Each rotor of a survey drone needs a bracket between its motor and the carbon tube that carries it. Take the rotor's axis as x = 0 and the tube's axis as z = 0; the 30 mm tube ends at x = -27. The motor's 42 mm foot rests at z = 12 and has four M4 threads on a 30 mm circle; its shaft comes 0.6 mm below that face. The motor also hangs over the tube: its windings reach 38 mm from the axis and down to z = 18.5, its turning rotor is 90 mm across and reaches down to z = 20. A speed controller, 40 x 32 mm, centred on x = 9, must lie flat against the bracket's underside, with M3 screws at (9, ±19.5). A plastic housing passes 5.8 mm bosses through at (0, ±26). The controller's plug, 5.2 x 10.2 mm, has to come out of the tube. Full thrust is 57 N upward and peak torque 2.5 N m. Make 600 a year.

Thrust lifts the motor and bends the tube upward, so the joint has to be stiff in that direction. One milled piece of 6061-T6 combines a socket and a platform.

The socket is 35 mm outside, takes 39 mm of tube in glue and is cross-pinned at 4 mm. Its top, at z = 17.5, stays 1 mm under the windings and 2.5 mm under the rotor, so it can't be made much thicker. The pin lies level, so its holes are in the tube's sides, where upward bending strains it least. A 4 mm end wall stops the tube. Its 16 mm port holds a grommet of 12 mm bore, and the plug's diagonal of 11.4 mm passes it.

The platform is 5 mm thick. At its root 57 N x 23 mm = 1.3 N m gives about 11 MPa. The motor's screws are countersunk from below, because the controller lies flat over them. A 19 mm hole clears the shaft's end, and two ears take the housing's bosses.

CAD program (build123d, mm):

```python
"""Motor mount."""

import math
from build123d import *

BOND = 0.3
LEAD_IN = 0.5
CLEAR = {3: 3.4, 4: 4.5, 5: 5.5}  # clearance holes
BASE_Z = 12
BASE_PCD = 30
MOUNT_D, MOUNT_NECK_X, MOUNT_WALL_X = 35, -66, -23
PLATFORM_Z, PLATFORM_R, PLATFORM_BORE, MOTOR_SINK_D = 7, 21, 19, 9.2
MOUNT_PIN_X, MOUNT_PORT_D, MOUNT_PORT_Z = -37, 16, -3
TUBE_END_X = -27
CUP_SCREW_Y = 26
CUP_EAR_R = 5.5
CUP_EAR_HOLE = 6.2
ESC_X = 9
ESC_SCREW_Y = 19.5
BRANCH_D = 30


def sin(angle):
    return math.sin(math.radians(angle))


def cos(angle):
    return math.cos(math.radians(angle))


def turned_by(point, angle):
    return (point[0] * cos(angle) - point[1] * sin(angle), point[0] * sin(angle) + point[1] * cos(angle))


def both_sides(points):
    """The points, then their mirror images across y = 0 on the way back."""
    return [*points, *((x, -y) for x, y in reversed(points))]


def on_circle(d, count=4, start=45):
    return [turned_by((d / 2, 0), start + 360 * k / count) for k in range(count)]


def outline(points, radius=0, plane=Plane.XY):
    with BuildSketch(plane) as sketch:
        Polygon(*points, align=None)
        if radius:
            fillet(sketch.vertices(), radius)
    return sketch.sketch


def half_section(profile, plane=Plane.XZ):
    """The section of a round piece from its profile, (diameter, place along the axis)."""
    return outline([(d / 2, z) for d, z in profile], plane=plane)


ALONG_X = Plane(origin=(0, 0, 0), x_dir=(0, 1, 0), z_dir=(0, 0, -1))  # for sections of pieces that are round about x
CUP_SCREWS, ESC_SCREWS = both_sides([(0, CUP_SCREW_Y)]), both_sides([(ESC_X, ESC_SCREW_Y)])

with BuildPart() as mount:
    with BuildSketch(Plane.YZ.offset(MOUNT_NECK_X)):
        Circle(MOUNT_D / 2)
    extrude(amount=MOUNT_WALL_X - MOUNT_NECK_X)
    with BuildSketch(Plane.XY.offset(PLATFORM_Z)) as platform:
        side = [(PLATFORM_R, 13), (CUP_EAR_R, CUP_SCREW_Y + CUP_EAR_R), (-CUP_EAR_R, CUP_SCREW_Y + CUP_EAR_R), (MOUNT_WALL_X, MOUNT_D / 2)]
        Polygon(*both_sides(side), align=None)
        fillet(platform.vertices().filter_by(lambda corner: corner.X > MOUNT_WALL_X + 1), 5)
    extrude(amount=BASE_Z - PLATFORM_Z)
    bore = [(BRANCH_D + BOND + 1, MOUNT_NECK_X), (BRANCH_D + BOND, MOUNT_NECK_X + LEAD_IN), (BRANCH_D + BOND, TUBE_END_X)]
    revolve(half_section([(0, MOUNT_NECK_X), *bore, (0, TUBE_END_X)], ALONG_X), Axis.X, mode=Mode.SUBTRACT)
    with BuildSketch(Plane.YZ.offset(TUBE_END_X)), Locations((0, MOUNT_PORT_Z)):
        Circle(MOUNT_PORT_D / 2)
    extrude(amount=MOUNT_WALL_X - TUBE_END_X, mode=Mode.SUBTRACT)
    with Locations((0, 0, BASE_Z)):
        Hole(PLATFORM_BORE / 2)
        with Locations(*CUP_SCREWS):
            Hole(CUP_EAR_HOLE / 2)
        with Locations(*ESC_SCREWS):
            Hole(3 / 2)
    with Locations(*(Location((x, y, PLATFORM_Z), (180, 0, 0)) for x, y in on_circle(BASE_PCD))):
        CounterSinkHole(CLEAR[4] / 2, MOTOR_SINK_D / 2, BASE_Z - PLATFORM_Z, 90)
    with Locations(Location((MOUNT_PIN_X, 0, 0), (90, 0, 0))):
        Cylinder(4 / 2, 2 * MOUNT_D, mode=Mode.SUBTRACT)

result = mount.part
```
